In a toy rover this worm folds the right-hand wheels and then has to hold them, with the motor off. It must be right-handed and single-start.

Datum: the point on the worm's axis nearest to the driven gear's axis; x outboard along the worm. The gear is nylon, with 12 straight teeth, module 0.5 and 20 degrees. Its axis is 5.0 mm away, at right angles.

The worm is pushed from outboard onto a 1.5 mm steel shaft that ends at x 2.5 and has a flat 0.5 mm from its axis. At x 0 a groove must lie over the flat, to keep both sides of the rover in time. A fixed nylon wall at x 3.8 takes the end thrust, up to 6 N, with as little drag as you can manage. A sleeve ends at x -3.4.

Greased, short moves. 60,000 a year.

Holding without power sets the lead angle. With a 2.0 mm pitch radius and a lead of 1.57 mm it is 7.1 degrees, and the thread locks as long as the friction coefficient is above about 0.12. Greased acetal on nylon may come close to that, so the holding is to be tested.

Acetal also suits moulding: the thread comes out of a split mould and needs no cutting.

The gear's teeth dip into the worm over 4.9 mm, so a thread 6.4 mm long covers them with 0.75 mm to spare at each end. The threads are slightly thinned, to leave play for straight teeth.

The D-shaped hole is blind, 5.7 mm deep, and the shaft is pressed to its floor. That fixes the worm endways, and the flat fixes the groove. The wall between hole and thread root is 0.6 mm.

The closed end has a small cone, 0.5 mm high and 0.5 mm across at its tip. It meets the wall close to the axis, so the thrust causes little drag.

The part in FreeCAD (millimetres):

```python
"""Right worm. Its z is the brief's x, outboard along the worm from the datum; here +x points to the side of the flat."""

import math
import FreeCAD as App
import Part
from FreeCAD import Vector

LEAD_IN = 0.3
MODULE = 0.5
PRESSURE_ANGLE = 20
SWIVEL_TEETH = 42
PINION_TEETH = 12
WORM_R, WORM_THINNING = 2.0, 0.08  # pitch radius
CROSS_WORM_L = 6.4
WORM_NOSE_D, WORM_NOSE_L = 1.4, 0.5  # a worm's closed end bears on a wall with this point
PIN_D = 1.5
PRESSED_D = 1.48
SHAFT_FLAT = 0.5
KEYED_FLAT = SHAFT_FLAT - (PIN_D - PRESSED_D) / 2
SWIVEL_X = 32.2
PINION_ANGLE = 41.5
PINION_X = SWIVEL_X - MODULE * (SWIVEL_TEETH + PINION_TEETH) / 2 * math.cos(math.radians(PINION_ANGLE))
CROSS_L = 49.2
CROSS_WORM_FROM = PINION_X - CROSS_WORM_L / 2


def slab(outline, thick):
    """A plate of that outline, centred on the XZ plane."""
    points = [Vector(x, -thick / 2, z) for x, z in outline]
    return Part.Face(Part.makePolygon(points + points[:1])).extrude(Vector(0, thick, 0))


def bore(mouth, d, depth):
    """A cored hole with a lead-in."""
    lead_in = Part.makeCone(d / 2 + LEAD_IN / 2, d / 2, LEAD_IN, Vector(0, 0, mouth))
    return lead_in.fuse(Part.makeCylinder(d / 2, depth - LEAD_IN, Vector(0, 0, mouth + LEAD_IN)))


def keyed_bore(mouth, d, flat, depth):
    """A hole along +z for a shaft with a flat, which lies toward +x; the flat too has a lead-in."""
    return bore(mouth, d, depth).cut(
        slab([(flat + LEAD_IN / 2, mouth), (flat, mouth + LEAD_IN), (flat, mouth + depth), (d, mouth + depth), (d, mouth)], 2 * d)
    )


def cross_worm_hole():
    return keyed_bore(-CROSS_WORM_L / 2, PRESSED_D, KEYED_FLAT, CROSS_L / 2 - CROSS_WORM_FROM)


length = CROSS_WORM_L
hole = cross_worm_hole()

lead, root, tip = math.pi * MODULE, WORM_R - 1.25 * MODULE, WORM_R + MODULE
root_half, tip_half = ((lead / 2 + WORM_THINNING) / 2 + (r - WORM_R) * math.tan(math.radians(PRESSURE_ANGLE)) for r in (root, tip + 0.05))
turns = math.ceil(length / lead / 2 + 0.5)

profile = Part.makePolygon([
    Vector(root, 0, -root_half),
    Vector(tip + 0.05, 0, -tip_half),
    Vector(tip + 0.05, 0, tip_half),
    Vector(root, 0, root_half),
    Vector(root, 0, -root_half),
])
helix = Part.Wire(Part.makeLongHelix(lead, 2 * turns * lead, WORM_R, 0).Edges)
groove = helix.makePipeShell([profile], True, True)
if groove.Volume < 0:
    groove.reverse()
groove.translate(Vector(0, 0, -turns * lead))

screw = Part.makeCylinder(tip, length, Vector(0, 0, -length / 2)).cut(groove)
screw = screw.fuse(Part.makeCone(WORM_NOSE_D / 2, 0.25, WORM_NOSE_L, Vector(0, 0, length / 2)))
screw = screw.cut(hole)

result = screw
Part.show(result)
```
